- Closes the rear of a classical guitar's sound box and must stay light and stiff.
- Datum: centre line at the tail, on the glue face. The half outline of the body, from the tail: arcs of R400 through 11°, R139/25°, R133/81°, R650/6°, R80/54° the other way, R195/15°, R95/63° and R125/33°, then straight to the centre at Y 489.8.
- A 2 mm side edging and a 2 mm decorative strip, 3 mm deep, surround the plate, so it ends 4 mm inside that outline.
- Linings support it up to 8 mm inside the outline. Flat blocks support it at the tail (68 mm wide, to Y 18) and at the neck (62 mm wide, from Y 451.8).
- Bars and cleats will be fitted to its inner face.
- The case leaves 25 mm outside the glue face.
- Room air varies from 40 to 60% humidity.
- 24 a year.

Wide thin wood shrinks across the grain in dry air. A flat plate would pull on its seam; an arch can flatten slightly instead, and it adds stiffness without thickness.

I use rosewood, two matched boards joined on the centre line and 3 mm thick. The arch rises 8 mm, so the piece is 11 mm high overall and fits the case. Inner and outer faces follow the same curve.

The arch starts at Y 21 and ends at Y 449, clear of both blocks. Across the body it stops at 90% of the width. Just above the waist that is up to 2 mm over the linings, but it rises only about 0.1 mm there, so the rim still glues as one level face. The 3 mm edge matches the decorative strip.

At 24 a year I rout it from 11 mm boards, with a cradle under the hollow side for the second face. A heated mould would have to be made for one shape and few pieces.

The model, in FreeCAD:

```python
"""Back."""

import FreeCAD as App
import Part
from FreeCAD import Vector
from math import copysign, cos, radians, sin

RIM = [(400, 11), (139, 25), (133, 81), (650, 6), (80, -54), (195, 15), (95, 63), (125, 33)]  # radius and turn, tail to neck
PLATE_T, SIDE_T = 3, 2
PURFLING_T = 2
ARCH = [(0.9, 0.875, 0), (0.83, 0.82, 0.4), (0.7, 0.72, 2.1), (0.5, 0.58, 5), (0.3, 0.43, 7), (0.1, 0.29, 8)]
ARCH_Y = 235  # the arch's middle: the back stays flat under both blocks
EDGE = SIDE_T + PURFLING_T


def rim(inset):
    """One half of the body's outline, from the tail to the neck."""
    x, y, heading = 0, inset, 0
    edges = []
    for radius, turn in RIM:
        start = Vector(x, y, 0)
        r = copysign(radius, turn) - inset  # negative where the rim turns right
        cx, cy = x - r * sin(radians(heading)), y + r * cos(radians(heading))
        middle, heading = radians(heading + turn / 2), heading + turn
        x, y = cx + r * sin(radians(heading)), cy - r * cos(radians(heading))
        through = Vector(cx + r * sin(middle), cy - r * cos(middle), 0)
        edges.append(Part.Arc(start, through, Vector(x, y, 0)).toShape())
    edges.append(Part.LineSegment(Vector(x, y, 0), Vector(0, y, 0)).toShape())
    return Part.Wire(edges)


BODY_L = rim(0).Vertexes[-1].Y


def arch_ring(width, length, count=40):
    """Points of one contour of the back: the outline, shrunk about the arch's middle."""
    half = rim(0).discretize(Number=count // 2 + 1)
    points = [(p.x, p.y) for p in half] + [(-p.x, p.y) for p in half[-2:0:-1]]
    return [(x * width, ARCH_Y + (y - BODY_L / 2) * length) for x, y in points]


def arch():
    rings = []
    for width, length, rise in ARCH:
        curve = Part.BSplineCurve()
        curve.interpolate(Points=[Vector(x, y, rise) for x, y in arch_ring(width, length)], PeriodicFlag=True)
        rings.append(Part.Wire([curve.toShape()]))
    return Part.makeLoft(rings, True, False, False, 8)


outline = rim(EDGE)
centre_line = Part.LineSegment(outline.Vertexes[-1].Point, Vector(0, EDGE, 0)).toShape()
half_plate = Part.Face(Part.Wire(outline.Edges + [centre_line])).extrude(Vector(0, 0, PLATE_T))
plate = half_plate.fuse(half_plate.mirror(Vector(0, 0, 0), Vector(1, 0, 0))).removeSplitter()
belly = arch()

result = plate.fuse(belly.translated(Vector(0, 0, PLATE_T))).cut(belly)
Part.show(result)
```
